A ball screw moves the cross slide of a gantry. This part holds the screw's thrust bearings at the motor end, inside an extruded beam.

Datum: centre of the underside of the beam's floor, at its motor end; x across, y inward, z up.

- Screw axis at z = 30. Thrust up to 730 N when the motor stalls.
- Two 7001 bearings (12 by 28 by 8 mm each), clamped by a 5 mm plate with M3 threads at ±13 mm about the axis.
- On the screw, a 17 mm collar runs from the bearings out to y = -0.7. A lock nut, 23.6 mm across its corners, follows it.
- Seats at z = 8 beyond x = ±21.5, each with a 1 mm high shoulder inside it. M5 screws from beneath at x = ±25.5, y = 10.
- Motor plate at y = 0: 38.1 mm bore on the axis, M4 screws at x = ±35, z = 38.
- Cover underside at z = 58; M3 screws at x = ±15, y = 10.
- Buffer, M4, at x = 34, z = 29 on a face at y = 20. Switch, M3, at x = -34, z = 25.5 and 44.5, on a face at y = 15.
- Room x = ±45, but ±22 above z = 50, between the cover's ribs. 300 a year.

The bearings, the motor and the guide's shoulder all have to agree on one axis, which calls for a solid block bored in few set-ups. It is milled from 6061, 84 mm wide and 20 mm thick.

The 28 mm seat is 15.7 mm deep for 16 mm of bearings. They stand 0.3 mm proud, so the clamping plate always presses on them and never on the block. On the motor side a 38.06 mm spigot, 2 mm long, enters the motor plate's bore and centres it.

The underside is arched, so the block stands on the two outer seats. One foot bears on its shoulder and the other stands 0.4 mm clear, since it can't fit both.

A stall tips the block with 730 × 0.022 = 16 N m. About the foot's edge, 10 mm from the two M5 screws, that is 800 N a screw, even without help from the motor plate. One corner is stepped back 5 mm for the switch.

The model, in build123d:

```python
"""Y fixed block."""

from collections import namedtuple
from types import SimpleNamespace as Sizes
from build123d import *

UP = (0, 0, 1)
DOWN = (0, 0, -1)
FRONT = (0, -1, 0)
BACK = (0, 1, 0)
HANDS = LEFT_HAND, RIGHT_HAND = 1, -1  # an outline as drawn, and mirrored in x
LOW = (Align.CENTER, Align.CENTER, Align.MIN)
PITCH = {2.5: 0.45, 3: 0.5, 4: 0.7, 5: 0.8, 12: 1.5}
CLEARANCE = {2.5: 2.7, 3: 3.4, 4: 4.5, 5: 5.5}
COUNTERBORE = {3: 6, 4: 7.5, 5: 9.5}
COUNTERSINK = 2.24  # an ISO 10642 head, in thread diameters
RUN_OUT = 3  # pitches of tap drill under a blind thread
REAM_STOCK, REAM_RUN_OUT = 0.2, 1.5
LEAD_IN = 0.5
Holes = namedtuple("Holes", "kind size depth face spots sink through", defaults=(0, True))


def tapped(size, depth, face, spots, through=False):
    return Holes("tap", size, depth, face, spots, 0, through)


def cleared(size, depth, face, spots, sink=0):
    return Holes("clear", size, depth, face, spots, sink)


def listed(holes):
    return list(vars(holes).values()) if isinstance(holes, Sizes) else [holes] if isinstance(holes, Holes) else holes


def pair(half):
    return -half, half


def grid(xs, ys, zs):
    return [(x, y, z) for x in xs for y in ys for z in zs]


def row(count, pitch, middle=0):
    return [middle + (k - (count - 1) / 2) * pitch for k in range(count)]


def both(half):
    """A symmetric outline from its right half. A corner is (x, y) or (x, y, radius)."""
    return half + [(-x, *rest) for x, *rest in reversed(half)]


def oblong(x0, x1, y0, y1, *radius):
    return [(x0, y0, *radius), (x1, y0, *radius), (x1, y1, *radius), (x0, y1, *radius)]


def handed(corners, hand):
    return [(hand * x, *rest) for x, *rest in corners[::hand]]


MOTOR = Sizes(side=56.4, length=76, square=47.14, hole=5.1, pilot=38.1, boss=1.6, shaft=8, reach=21, flat=15, flange=5, cap=14, corner=4, relief=4.8, lead=70)  # NEMA 23
MINI_15 = Sizes(width=15, height=10, waist=12.6, pitch=40, screw=3, sink=4.5, top=16, gap=4, block=32, long=58.8, steel=43.4, across=25, along=25, thread=4)
SHORT_15 = Sizes(**dict(vars(MINI_15), long=42.1, steel=26.7, along=20))  # the standard block for the same rail
Ring = namedtuple("Ring", "bore outside width")
B608 = Ring(8, 22, 7)
B6000 = Ring(10, 26, 8)
B7000 = Ring(10, 26, 8)
B7001 = Ring(12, 28, 8)
SWITCH = Sizes(long=26, wide=7, plate=3, holes=19, body=13.4, thick=6.5, slot=5, reach=18.5, throat=9, high=12, lead=8)
WIDE = 100
HEIGHT = 60
FLOOR, PAD_TOP, SEAT = 6, 9, 8  # the pads are extruded to PAD_TOP and milled to SEAT
WIDE_PAD, NARROW_PAD = (19, 38), (17, 26)
COVER_T = 2
ROOF = HEIGHT - COVER_T
WING_TOP = 48.5
LOCATING_PLAY, FREE_SIDE = 0.02, 0.4  # what bears against one shoulder stands FREE_SIDE clear of the other


def cover_threads(half, y):
    return tapped(3, 7, UP, grid(pair(half), [y], [ROOF]))


Y = Sizes(name="Y", on="bridge", moves="cross slide", length=493, axis=30, at=205, range=(-123, 207), block=0, tail_t=20, motor=-71, coupling=9, cover_x=15, foot_x=25.5, carriage=88,
          buffer_x=[34], buffer_z=29, relief=5, tail_end=3, rails=pair(29), rail_l=430, rail_at=245, guide=SHORT_15, blocks=(-23, 19.5), seat=SEAT, fixed=B7001, floating=B6000, collar=17, lock_nut=19,
          d=16, lead=10, stub=10, nut=28, nut_seat=28, nut_l=57, flange=48, flats=40, circle=38, nut_screw=5, nut_angles=(0, 45, 135, 180))  # SFU1610
Z = Sizes(name="Z", on="cross slide", moves="tool slide", length=359, axis=36, at=103, range=(-200, 0), block=38, tail_t=11, motor=-13, coupling=4, cover_x=7.5, foot_x=21.5, carriage=56,
          buffer_x=pair(23), buffer_z=25, relief=1, tail_end=2, rails=[0], rail_l=270, rail_at=203, guide=MINI_15, blocks=[0], seat=5, fixed=B7000, floating=B608, collar=15, lock_nut=16,
          d=12, lead=4, stub=8, nut=24, nut_seat=25, nut_l=40, flange=40, flats=30, circle=32, nut_screw=4, nut_angles=(225, 135, 315, 45))  # SFU1204
BLOCK_T = 20
RETAINER_EYE = 22
RETAINER_SCREWS = pair(13)
BEARING_PROUD = 0.3  # the fixed pair stands out of its seat, so that the retainer clamps it at any tolerance
Y_SHOULDER, Z_SHOULDER = Y.rails[1] - MINI_15.width / 2, MINI_15.width / 2  # rail and bearing blocks are held against it while they are screwed down
Y.seats = [handed(oblong(Y_SHOULDER, WIDE_PAD[1] + 1, SEAT, PAD_TOP), hand) for hand in HANDS]
Z.seats = [oblong(*pair(NARROW_PAD[1] + 1), SEAT, PAD_TOP), oblong(-Z_SHOULDER - FREE_SIDE, Z_SHOULDER, Z.seat, FLOOR)]  # the pads' tops and the rail's groove
Y_ARCH = Sizes(free=-Y_SHOULDER - FREE_SIDE, top=12.5, corner=3.5)  # the blocks stand astride both rails' shoulders, and bear on the one at +x
Y.outline = [(Y_SHOULDER, Y_ARCH.top, Y_ARCH.corner), (Y_SHOULDER, SEAT), *both([(42, SEAT), (42, WING_TOP, 3), (21, WING_TOP, 3.5), (21, 55.5), (17.5, ROOF)]),
             (Y_ARCH.free, SEAT), (Y_ARCH.free, Y_ARCH.top, Y_ARCH.corner)]
Z_TOE = Sizes(inside=17, outside=28, length=24, top=18.5, screw=-18.5, heel_screw=3.5)  # for a block of another slide; this part has no toes
Z_FLANK = [(Z_TOE.outside, SEAT), (Z_TOE.outside, 44, 3)]
Z.outline = both([(Z_SHOULDER, Z.seat + 0.2), (Z_SHOULDER, 13, 4.5), (Z_TOE.inside, 13, 4.5), (Z_TOE.inside, SEAT), *Z_FLANK, (12.5, ROOF)])  # its tongue bears on the rail's shoulder
Y_SWITCH_X, Y_SWITCH_Z = -34, 35  # on the bearing blocks
SPIGOT = Sizes(d=MOTOR.pilot - 2 * LOCATING_PLAY, length=2, inside=28)  # a fixed block centres the motor's plate by its NEMA 23 pilot bore
Y.ties, Z.ties = grid(pair(35), [0], [38]), grid(pair(24), [0], [40])  # the screws that draw the two together
Y_SWITCH_STEP, Y.step, Z.step = oblong(-WIDE / 2, -26, BLOCK_T - Y.relief, BLOCK_T), oblong(-WIDE / 2, 26, 0, Y.relief), oblong(*pair(Z_TOE.inside), -Z_TOE.length, Z.relief)
Z_CAP_X = 20
Z_CAP_Z = 42


def block_holes(axis, fixed):
    thick = BLOCK_T if fixed else axis.tail_t
    inside, stepped, face = (thick, thick - axis.relief, BACK) if fixed else (0, axis.relief, FRONT)
    holes = Sizes(cover=cover_threads(axis.cover_x, thick / 2), feet=tapped(5 if fixed else 4, 9.5, DOWN, grid(pair(axis.foot_x), [thick / 2], [SEAT])),
                  buffer=tapped(4, 7.5, face, grid(axis.buffer_x, [inside], [axis.buffer_z])))
    if fixed:
        holes.eye = Holes("drill", RETAINER_EYE, thick, face, [(0, inside, axis.axis)])
        holes.seat = Holes("bore", axis.fixed.outside, 2 * axis.fixed.width - BEARING_PROUD, face, [(0, inside, axis.axis)], through=False)
        holes.retainer = cleared(3, thick + SPIGOT.length, FRONT, grid(RETAINER_SCREWS, [-SPIGOT.length], [axis.axis + d for d in RETAINER_SCREWS]), 5 + SPIGOT.length)
        holes.lock_nut = Holes("drill", SPIGOT.inside, SPIGOT.length, FRONT, [(0, -SPIGOT.length, axis.axis)], through=False)
        holes.ties = tapped(4, 8.5, FRONT, axis.ties)
    else:
        holes.seat = Holes("bore", axis.floating.outside, thick - axis.relief, face, [(0, stepped, axis.axis)])
    if axis is Y:
        holes.switch = tapped(3, 6, face, grid([Y_SWITCH_X], [stepped], row(2, SWITCH.holes, Y_SWITCH_Z)))
    elif not fixed:
        holes.buffer = holes.buffer._replace(depth=thick, through=True)
        holes.cap = tapped(3, thick, face, grid(pair(Z_CAP_X), [inside], [Z_CAP_Z]), True)
        holes.feet = tapped(5, 9.5, DOWN, grid(pair(Z.foot_x), [Z_TOE.heel_screw], [SEAT]))
        holes.toes = tapped(5, Z_TOE.top - SEAT, DOWN, grid(pair(Z.foot_x), [Z_TOE.screw], [SEAT]), True)
    return holes


def sketch(corners, plane=Plane.XY):
    with BuildSketch(plane) as outline:
        Polygon(*[c[:2] for c in corners], align=None)
        for x, y, *radius in corners:
            if radius:
                fillet(outline.vertices().sort_by_distance((x, y, 0))[0], radius[0])
    return outline.sketch


def drill(holes):
    """Cuts rows of holes in the part that is being built."""
    for h in listed(holes):
        with Locations(*[Location(Plane(spot, z_dir=-Vector(h.face))) for spot in h.spots]):
            d = CLEARANCE[h.size] if h.kind in ("clear", "sink") else h.size
            Cylinder(d / 2, h.depth, align=LOW, mode=Mode.SUBTRACT)
            if h.sink:
                Cylinder(COUNTERBORE[h.size] / 2, h.sink, align=LOW, mode=Mode.SUBTRACT)
            if h.kind == "sink":
                Cone(COUNTERSINK * h.size / 2, d / 2, (COUNTERSINK * h.size - d) / 2, align=LOW, mode=Mode.SUBTRACT)
            if h.kind in ("bore", "ream"):
                Cone(d / 2 + LEAD_IN, d / 2, LEAD_IN, align=LOW, mode=Mode.SUBTRACT)
            if h.kind == "tap" and not h.through:
                Cylinder((d - PITCH[d]) / 2, h.depth + RUN_OUT * PITCH[d], align=LOW, mode=Mode.SUBTRACT)
            if h.kind == "ream" and not h.through:
                Cylinder((d - REAM_STOCK) / 2, h.depth + REAM_RUN_OUT, align=LOW, mode=Mode.SUBTRACT)


axis = Y

with BuildPart() as block:
    with BuildSketch(Plane.XZ):
        with Locations((0, axis.axis)):
            Circle(SPIGOT.d / 2)
    extrude(amount=SPIGOT.length)
    chamfer(block.edges().sort_by(Axis.Y)[0], LEAD_IN)
    extrude(sketch(axis.outline, Plane.XZ), SPIGOT.length, dir=FRONT, mode=Mode.INTERSECT)
    extrude(sketch(axis.outline, Plane.XZ), BLOCK_T, dir=BACK)
    if axis is Y:
        extrude(sketch(Y_SWITCH_STEP), HEIGHT, dir=UP, mode=Mode.SUBTRACT)
    drill(block_holes(axis, True))

result = block.part
```
